A towing gripper sticks out of a robot's tail, and its moving hook and links must be covered against fingers from above and from the sides. With x measured rearward from the wheel axle, y from the centre line and z from the floor, its base plate's top is at z 198, with M5 threads at x 180 and 236, y ±66; sensors reach y ±50.6, the hook reaches z 292 and x 354, and the robot's rear panel, at x 59, has an opening 114 wide that ends at z 301. Two cheeks, at y 20.6 to 28.6 on each side, flank the hook and links up to z 237 at the front and 261 at the hook's pivot; the links' pin slides in a slot through them, from x 157 to 231 and z 209 to 229. From x 305.5 back each cheek is also slotted for a cart's bar, from z 201.5 to 228.5 and wider at its rear end. A third sensor, 18 mm thick, lies along x at y 46, z 215, from x 256.5 to 301.5, and its lug, at x 279.5 to 287.5, reaches y 60 and z 232. A cart's 25 mm bar enters level from behind to x 320, z 215, across the full width, and a hand winder for a 6 mm hexagon key, its top at z 288, must be reached at x 125.6, y 0. The gripper tilts 7 degrees each way in a dry hall, and ten covers are made a year.

The guard is a long lid with feet, so it is one blank of 1.5 mm S235, laser-cut, bent and powder-coated.

Its walls stand at y ±54, which leaves 1.9 mm to the sensors and 3 mm to the panel's opening. The roof is at z 296; its underside clears the open hook by about 2.5 mm.

The walls turn outward into feet only between x 166 and 250, round the four screws, which have 5.5 mm holes. Behind x 278 the walls stop at z 240, so the bar's top, at 227.5, passes 12.5 mm below them. The roof's rear end is bent down to z 268 as a blunt nose, because a bare sheet edge there would face people's shins. Gaps at the nose's corners keep its bend clear of the walls' bends.

The front end lies at x 56, just inside the rear panel, while the gripper is level. With the gripper's rear end right down, the roof's front edge swings back to x 66 and leaves a gap of about 6 mm, too narrow for a finger to reach the links, 90 mm further back. A 14 mm hole over the winder lets the key in with the cover on.

Against fingers from the sides both walls come down to z 202 from x 100 to 162, which leaves 4 mm over the base. Walls that ended 12 mm above it would let a finger pass under them to the front end of a cheek's slot, 25 mm further in, where the links' pin can crush it. A gap of 4 mm ahead of each front foot corner keeps the lowered wall clear of the foot's bend. Ahead of x 100 the 12 mm stay, for the welds of the lugs that the gripper tilts on; these lugs and their brackets stand just outside the walls and keep fingers from that gap. Behind the feet the cover alone still falls short: 30 to 42 mm must stay open for the third sensor and the bar, and a finger there can still reach the hook, curled up over a cheek or straight in through the cheek's slot for the bar, where the claw can crush it against the bar. So the controls' designer is asked to give the hook power only while the robot stands and its rear scanners find the floor on both sides of the gripper clear.

CAD program (build123d, mm):

```python
"""Gripper cover."""

import math
from build123d import *

EDGE_BREAK = 0.2  # brushed off the cut edges of the large sheets that a hand meets
SHELL_BACK = 60
CHASSIS_LOW, CHASSIS_T = 172, 8
CHASSIS_TOP = CHASSIS_LOW + CHASSIS_T
GRIPPER_T = 8
GRIPPER_Y = 82
GRIPPER_GAP = 10
GRIPPER_LOW = CHASSIS_TOP + GRIPPER_GAP
GRIPPER_TOP = GRIPPER_LOW + GRIPPER_T
PIVOT = (262, 243)
HOOK_TAIL = 45
HOOK_TAIL_ANGLE = 45
LINK_L = 57
CROSS_Z = 219
STROKE = 50
ACTUATOR_L = 155
TAIL = (PIVOT[0] - HOOK_TAIL * math.cos(math.radians(HOOK_TAIL_ANGLE)), PIVOT[1] + HOOK_TAIL * math.sin(math.radians(HOOK_TAIL_ANGLE)))
LINK_ANGLE = math.degrees(math.asin((TAIL[1] - CROSS_Z) / LINK_L))
CROSS_X = TAIL[0] - LINK_L * math.cos(math.radians(LINK_ANGLE))
ANCHOR_X = CROSS_X - ACTUATOR_L - STROKE
GUARD_Y, GUARD_TOP, GUARD_END, GUARD_T, GUARD_LIP, GUARD_NOSE = 54, 296, 366, 1.5, 240, 268
GUARD_SCREWS = [(x, y) for x in (180, 236) for y in (-66, 66)]
WINDER_X = 112
WINDER_HOLE = 14
CLEAR = {3: 3.4, 4: 4.5, 5: 5.5, 6: 6.6, 8: 9, 10: 11}
Z = Vector(0, 0, 1)


def folded(line, t, r):
    """The section of a bent sheet along its centre line; r is the inside radius of all bends, or one for each."""
    points = [Vector(p) for p in line]
    ways = [(b - a).normalized() for a, b in zip(points, points[1:])]
    lefts = [Z.cross(w) for w in ways]
    mitres = [lefts[0], *((a + b) / (1 + a.dot(b)) for a, b in zip(lefts, lefts[1:])), lefts[-1]]
    radii = r if isinstance(r, tuple) else (r,) * len(line)
    with BuildSketch() as section:
        with BuildLine():
            Polyline(*(p - m * t / 2 for p, m in zip(points, mitres)), *[p + m * t / 2 for p, m in zip(points, mitres)][::-1], close=True)
        make_face()
        for point, mitre, a, b, radius in zip(points[1:], mitres[1:], ways, ways[1:], radii):
            inward = mitre * math.copysign(t / 2, a.cross(b).Z)
            fillet(section.vertices().sort_by_distance(point + inward)[0], radius)
            fillet(section.vertices().sort_by_distance(point - inward)[0], radius + t)
    return section.sketch


def hat(y, brim, crown, foot, t, r):
    """A U with its legs turned outward to brim; the crown's and the brims' outer faces lie at crown and foot."""
    step = math.copysign(t / 2, foot - crown)
    half = [(y - t / 2, crown + step), (y - t / 2, foot - step), (brim, foot - step)]
    return folded([(-a, b) for a, b in half[::-1]] + half, t, r)


def pierce(d, *places, reach=6):
    """Holes square through a wall of the part at hand."""
    with Locations(*places):
        Cylinder(d / 2, 2 * reach, mode=Mode.SUBTRACT)


def break_edges(sheet, t, size, where=lambda point: True):
    """Chamfers the outline and the openings of the sheet at hand on both sides. Round holes stay square for their screws, nuts and bushes; a size of 0 leaves the piece as the laser cuts it."""
    if size:
        normals = {}
        for face in sheet.faces():
            for edge in face.edges():
                if not edge.is_closed and abs(edge.length - t) > 0.01 and where(edge @ 0.5):
                    normals.setdefault(edge, []).append(face.normal_at(edge @ 0.5))
        chamfer([edge for edge, pair in normals.items() if pair[0].dot(pair[-1]) < 0.5], size)


edge = EDGE_BREAK

front, foot_from, foot_to, relief = SHELL_BACK - 4, GUARD_SCREWS[0][0] - 14, GUARD_SCREWS[-1][0] + 14, 3 * GUARD_T + 1
end, top, chin = GUARD_END - relief, GUARD_TOP - GUARD_T / 2, GUARD_LIP - 12
flap_from, flap_to, flap_low = 100, foot_from - 4, GRIPPER_TOP + 4  # keeps fingers from the links' pin; it ends short of the foot and above its bend
with BuildPart() as cover:
    with BuildSketch(Plane.YZ):
        add(hat(GUARD_Y, GUARD_SCREWS[-1][1] + 9, GUARD_TOP, GRIPPER_TOP, GUARD_T, GUARD_T))
    extrude(amount=GUARD_END)
    with BuildSketch(Plane.XZ) as side:
        Polygon((front, GRIPPER_TOP + 12), (flap_from, GRIPPER_TOP + 12), (flap_from, flap_low), (flap_to, flap_low), (flap_to, GRIPPER_TOP + 12), (foot_from, GRIPPER_TOP + 12), (foot_from, GRIPPER_TOP), (foot_to, GRIPPER_TOP), (foot_to, chin), (PIVOT[0] + 11, chin),
                (PIVOT[0] + 16, GUARD_LIP), (end, GUARD_LIP), (end, GUARD_TOP), (front, GUARD_TOP), align=None)
        fillet(side.vertices().sort_by_distance((end, GUARD_LIP))[0], 20)
    extrude(amount=GRIPPER_Y, both=True, mode=Mode.INTERSECT)
    with BuildSketch(Plane.XZ):  # a blunt nose
        add(folded([(end - 5, top), (GUARD_END - GUARD_T / 2, top), (GUARD_END - GUARD_T / 2, GUARD_NOSE)], GUARD_T, GUARD_T))
    extrude(amount=GUARD_Y - relief, both=True)
    pierce(CLEAR[5], *[(x, y, GRIPPER_TOP) for x, y in GUARD_SCREWS])
    pierce(WINDER_HOLE, (ANCHOR_X + WINDER_X, 0, GUARD_TOP))
    break_edges(cover, GUARD_T, edge)

result = cover.part
```
